Each end of a filling machine's base beams has a levelling foot and a castor. The beam's floor is only 4 mm thick, so a reinforcement inside it must hold both.

Datum: the foot's axis.

- Beam: 304 box section, 142 mm wide inside. Its end cap's inner face lies 39 mm from the foot's axis.
- Foot: M16 stud from below, through an 18 mm hole.
- Castor: centred 126 mm further in, with four M6 screws on a 60 mm square. They reach 10 mm above the beam's floor.
- Load: 800 kg of machine and 209 kg of product. On an uneven floor two diagonal feet may carry it all: 1,009 x 9.81 / 2 = 4.9 kN each.
- The beam is closed afterwards, so nothing inside can be reached again.
- 240 a year.

Since the beam is closed for good, loose nuts are out: the threads must be in a piece that is welded down. One plate of 304 serves foot and castor, laser cut, drilled and tapped.

Its 12 mm of thickness gives the M16 stud six turns at 2 mm pitch, where the beam's floor alone would give two. It also takes the full 10 mm reach of the castor's M6 screws.

The plate is 110 mm wide in a 142 mm beam, so it ends 16 mm from each side wall. The foot's 4.9 kN therefore enters the thin floor close to the walls and not in its middle, and there is room for the weld.

It is 200 mm long. It starts 30 mm before the foot's axis, 9 mm clear of the end cap, and ends 14 mm past the castor's last holes.

CAD program (build123d, mm):

```python
"""Foot pad. Lies in the beam's end, and takes the threads of foot and castor. Origin: on the foot's axis."""

import math
from build123d import *

X, Y, Z = Vector(1, 0, 0), Vector(0, 1, 0), Vector(0, 0, 1)
O = (0, 0, 0)
SIDES = (-1, 1)
CUT = Mode.SUBTRACT


def at(point, way=Z, x=None):
    """The place whose z axis points along way, and whose x axis along x."""
    return Plane(Vector(point), x_dir=x or (Y if abs(Vector(way).X) > 0.9 else X), z_dir=way).location


def square(a, b=None, z=0, x=0, y=0):
    """The corners of a pattern a by b about (x, y)."""
    return [(x + i * a / 2, y + j * (b or a) / 2, z) for i in SIDES for j in SIDES]


def outline(points):
    """A face through corners (u, v) or (u, v, radius)."""
    corners, ends = [Vector(p[0], p[1]) for p in points], []
    for k, (p, here) in enumerate(zip(points, corners)):
        if len(p) < 3 or not p[2]:
            ends.append([here])
            continue
        back, ahead = (corners[k - 1] - here).normalized(), (corners[(k + 1) % len(points)] - here).normalized()
        half = math.acos(back.dot(ahead)) / 2
        leg = p[2] / math.tan(half)
        ends.append([here + back * leg, here + (back + ahead).normalized() * (p[2] / math.sin(half) - p[2]), here + ahead * leg])
    edges = []
    for before, this in zip(ends[-1:] + ends, ends):
        if (this[0] - before[-1]).length > 1e-6:
            edges.append(Edge.make_line(before[-1], this[0]))
        if len(this) == 3:
            edges.append(Edge.make_three_point_arc(*this))
    return Face(Wire(edges))


def rect(u0, u1, v0, v1, r=0):
    return [(u0, v0, r), (u1, v0, r), (u1, v1, r), (u0, v1, r)]


def prism(axis, points, a, b, mode=Mode.ADD):
    """An outline extruded from a to b along an axis. Its corners are (y, z) for X, (x, z) for Y and (x, y) for Z."""
    plane, way = {"X": (Plane.YZ, X), "Y": (Plane.XZ, Y), "Z": (Plane.XY, Z)}[axis]
    extrude(Pos(way * min(a, b)) * plane.location * outline(points), abs(b - a), dir=way, mode=mode)


def boss(points, way, d, length, mode=Mode.ADD):
    """Round bosses that rise from the points along way."""
    with Locations(*[at(p, way) for p in points]):
        Cylinder(d / 2, length, align=(Align.CENTER, Align.CENTER, Align.MIN), mode=mode)


def drill(points, way, d, depth):
    """Holes that go in at the points along way; tapped holes are drawn at the thread's diameter."""
    boss(points, way, d, depth, CUT)


CASTOR_HX = 60  # bolt holes apart, along the plate's length
FOOT_IN, CASTOR_IN = 42, 168  # from a beam's ends
FOOT_M = 16
PAD_W, PAD_L, PAD_T = 110, 200, 12

with BuildPart() as pad:
    prism("Z", rect(-PAD_W / 2, PAD_W / 2, -30, PAD_L - 30, 3), 0, PAD_T)
    drill([O], Z, FOOT_M, PAD_T)
    drill(square(CASTOR_HX, y=CASTOR_IN - FOOT_IN), Z, 6, PAD_T)

result = pad.part
```
